The rib that closes the inner end of each of the drone's wings takes the loads of the joint with the fuselage.

Datum: y aft, z up from the chord plane; the rib stands across the span.

- Section: leading edge y = -202, trailing edge 72, 41 thick, 2% camber. The wing skins are 1 thick and glued round the rib.
- Joiner sleeve: carbon fibre, 27 in diameter at y = -100, z = 3. It presses with about 400 N, up or down.
- Incidence pin: 10 in diameter at y = 16, z = 3, with 335 N up or down.
- Spar: carbon fibre, 16 in diameter at y = -64, z = 3, passing at 7.6° to the rib's normal. Its socket has an oval foot 36 × 26 on the outboard face.
- Electrical plug: 42 × 12 at y = -22, z = 3.

Sheltered, but damp gets in. We need 80 a year.

The thin webs below the pin and the sleeve decide the material. At y = 16 the rib is only some 17 high, and a 10.3 hole leaves 2.8 below it. Taken as a short strip held at both ends and loaded in its middle, that sees 335 × 10.3 / 8 = 430 N mm on 3 × 2.8² / 6 = 3.9 mm³, or 110 MPa. The sleeve is the harder case: its 27.3 hole leaves 3.6, which sees 400 × 27.3 / 8 = 1365 N mm on 3 × 3.6² / 6 = 6.5 mm³, or 210 MPa. Plywood would split; 6061-T6 yields at about 240 MPa and holds, but with little reserve below the sleeve by this sum. The glued sleeve spreads its load, and spread evenly along the strip it gives 400 × 27.3 / 12 = 910 N mm, or 140 MPa. The rib is laser-cut from 3 mm sheet.

The outline lies inside the skins by a 0.15 glue line. Sleeve and pin have 0.3 of play for glue. The spar's hole is 16.7, since the tube passes at an angle. Sleeve and spar are carbon fibre, which corrodes bare aluminium where they touch in the damp. So the rib is deburred after cutting and anodised 10 µm thick, the holes' walls too, and the glue fills both gaps all round. The film takes only some 0.01 off a hole's diameter, and is left unsealed for the glue to grip. The anodiser holds the rib in a lightening hole, where the bare mark that this leaves touches no carbon.

Three lightening holes of 24, 20 and 12 stand ahead of the sleeve, where little load runs; 8 of web remains between the first and the sleeve. Behind it the rib keeps all its metal except what the spar, plug and pin need, and the socket's foot has a flat place to itself.

The model, in build123d:

```python
"""Root rib; x runs aft, y up. Aluminium, for the thin webs below the joiner's sleeve and the incidence pin; anodised, since sleeve and spar are carbon fibre."""

import math
from build123d import *

PLY = 3
BOND = 0.15  # glue line inside a skin
PLAY = 0.3  # for glue round a piece in a laser-cut hole, on its diameter or width
ROOT_X, ROOT_LEAD, ROOT_TRAIL = 152, -202, 72
TIP_X, TIP_LEAD, TIP_TRAIL = 1440, 66, 212
THICK, CAMBER = 0.15, 0.02  # NACA 2515
SKIN = 1
EDGE = 0.9  # half the trailing edge's thickness
SPAR_Z = 3  # all tubes of the wing
JOINER_Y = -100
SLEEVE_D = 27
SPAR_D = 16
SPAR_ROOT_Y = -64
SPAR_SWEEP = 7.6
PIN_Y = 16
PIN_D = 10
WING_PLUG_Y = -22
WING_PLUG = (14, 42, 12)
INNER_RIB_X = 260
RIB_HOLES = {"root": [(-70, 24), (-97, 20), (-118, 12)], "inner": [(-82, 19), (-105, 13)], "aileron": [(-66, 17), (-43, 19), (-21, 16), (24, 15), (46, 12)],
             "first hinge": [(-50, 16), (-25, 17), (24, 14)], "second hinge": [(22, 13)], "outer": [(21, 12), (40, 9)]}  # place behind the spar, diameter
RIB_NOSE = 12
AILERON_X = 1014
AILERON_L = 588
AILERON_CHORD = 40
AILERON_Z = 2.6
AILERON_GAP = 2
HORN_T = 2
AILERON_HALF = (AILERON_L - HORN_T) / 2
LUG_U, CLOSER_U = (AILERON_HALF + HORN_T) / 2, AILERON_L / 2 + AILERON_GAP + PLY / 2  # along the hinge line


def spread(first, last, count):
    return [first + (last - first) * k / count for k in range(count + 1)]


def halve(low, high, too_far):
    """Where too_far turns true between low and high."""
    for _ in range(30):
        low, high = (low, (low + high) / 2) if too_far((low + high) / 2) else ((low + high) / 2, high)
    return low


def curve(points):
    return Edge.make_spline([Vector(p) for p in points], parameters=list(range(len(points))))


def closed(*runs):
    """A wire of curves through each run of points, with straight lines from one run to the next."""
    edges = [curve(run) for run in runs if len(run) > 1]
    edges += [Edge.make_line(a[-1], b[0]) for a, b in zip(runs, [*runs[1:], runs[0]]) if math.dist(a[-1], b[0]) > 1e-6]
    return Wire(edges)


def foil(lead, trail, thick, camber=0, inset=0, edge=EDGE, land=0.15):
    """Upper and lower surface of a NACA four-digit section, from the nose back, as (y, z); an inset one ends where it is 2 x land thick."""
    chord = trail - lead

    def half(t):
        return 5 * thick * (0.2969 * t - 0.126 * t ** 2 - 0.3516 * t ** 4 + 0.2843 * t ** 6 - 0.1036 * t ** 8) + min(edge, thick / 3) * t ** 2

    def outer(t):
        return lead + chord * t ** 2, 4 * camber * chord * t ** 2 * (1 - t ** 2) + math.copysign(half(abs(t)), t)

    def point(t):
        (y, z), (y0, z0), (y1, z1) = outer(t), outer(t - 1e-5), outer(t + 1e-5)
        run = math.hypot(y1 - y0, z1 - z0)
        return (y + inset * (z1 - z0) / run, z - inset * (y1 - y0) / run) if t else (y + inset, 0)
    last = halve(0.6, math.sqrt(1 - inset / chord), lambda t: half(t) - inset < land) if inset else 1
    return [[point(side * last * k ** 1.3) for k in spread(0, 1, 16)] for side in (1, -1)]


def wing_edges(x):
    share = (x - ROOT_X) / (TIP_X - ROOT_X)
    return ROOT_LEAD + (TIP_LEAD - ROOT_LEAD) * share, ROOT_TRAIL + (TIP_TRAIL - ROOT_TRAIL) * share


def wing_foil(x, inset=0, land=0.15):
    lead, trail = wing_edges(x)
    return [[(x, y, z) for y, z in run] for run in foil(lead, trail, THICK * (trail - lead), CAMBER, inset, land=land)]


RIB = Plane.YZ.location  # a flat piece's x runs aft, its y up
HINGE_SWEEP = math.degrees(math.atan2(TIP_TRAIL - ROOT_TRAIL, TIP_X - ROOT_X))
HINGE = Pos(AILERON_X, wing_edges(AILERON_X)[1] - AILERON_CHORD / math.cos(math.radians(HINGE_SWEEP)), AILERON_Z) * Rot(0, 0, HINGE_SWEEP)
SPAR = Pos(ROOT_X, SPAR_ROOT_Y, SPAR_Z) * Rot(0, 0, SPAR_SWEEP)


def at(place, x=0, y=0, z=0):
    return (place * Pos(x, y, z)).position


def square_rib(x):
    return Pos(x, 0, 0) * RIB


def hinge_rib(u):
    """Ribs along the aileron stand square to its hinge line."""
    return HINGE * Pos(u, 0, -AILERON_Z) * RIB


def crossing(place, a, b):
    """Where the line through a and b meets a flat piece's middle plane, in its own x and y."""
    a, b = at(place.inverse(), *a), at(place.inverse(), *b)
    return tuple(a + (b - a) * (a.Z / (a.Z - b.Z)))[:2]


RIBS = {"root": square_rib(ROOT_X + PLY / 2), "inner": square_rib(INNER_RIB_X), "aileron": hinge_rib(-CLOSER_U),
        "first hinge": hinge_rib(-LUG_U - PLY), "second hinge": hinge_rib(LUG_U + PLY), "outer": hinge_rib(CLOSER_U)}
name = "root"
end = None
nose = True

place, holes = RIBS[name], RIB_HOLES[name]
x, square = place.position.X, name in ("root", "inner")
sides = [[crossing(place * Pos(0, 0, PLY / 2), a, b) for a, b in zip(*runs)] for runs in zip(wing_foil(x - 40, SKIN + BOND, 1.5), wing_foil(x + 40, SKIN + BOND, 1.5))]
spar_y = crossing(place, at(SPAR), at(SPAR, 100))[0]
with BuildPart() as web:
    with BuildSketch():
        add(Face(closed(sides[0][::-1] + sides[1][1:])))
        if end:
            with Locations((end, 0)):
                Rectangle(100, 60, align=(Align.MIN, Align.CENTER), mode=Mode.SUBTRACT)
        if not nose:
            with Locations((spar_y - RIB_NOSE, 0)):
                Rectangle(100, 60, align=(Align.MAX, Align.CENTER), mode=Mode.SUBTRACT)
        for behind, d in [(0, SPAR_D + (0.7 if square else PLAY)), *holes]:
            with Locations((spar_y + behind, SPAR_Z)):
                Circle(d / 2, mode=Mode.SUBTRACT)
        if square:
            with Locations((JOINER_Y, SPAR_Z)):
                Circle((SLEEVE_D + PLAY) / 2, mode=Mode.SUBTRACT)
            with Locations((PIN_Y, SPAR_Z)):
                Circle((PIN_D + PLAY) / 2, mode=Mode.SUBTRACT)
            with Locations((WING_PLUG_Y + (x > ROOT_X + PLY) * 6, SPAR_Z)):
                RectangleRounded(WING_PLUG[1] + PLAY, WING_PLUG[2] + PLAY + (x > ROOT_X + PLY) * 3, 0.5, mode=Mode.SUBTRACT)
    extrude(amount=PLY / 2, both=True)

result = web.part
```
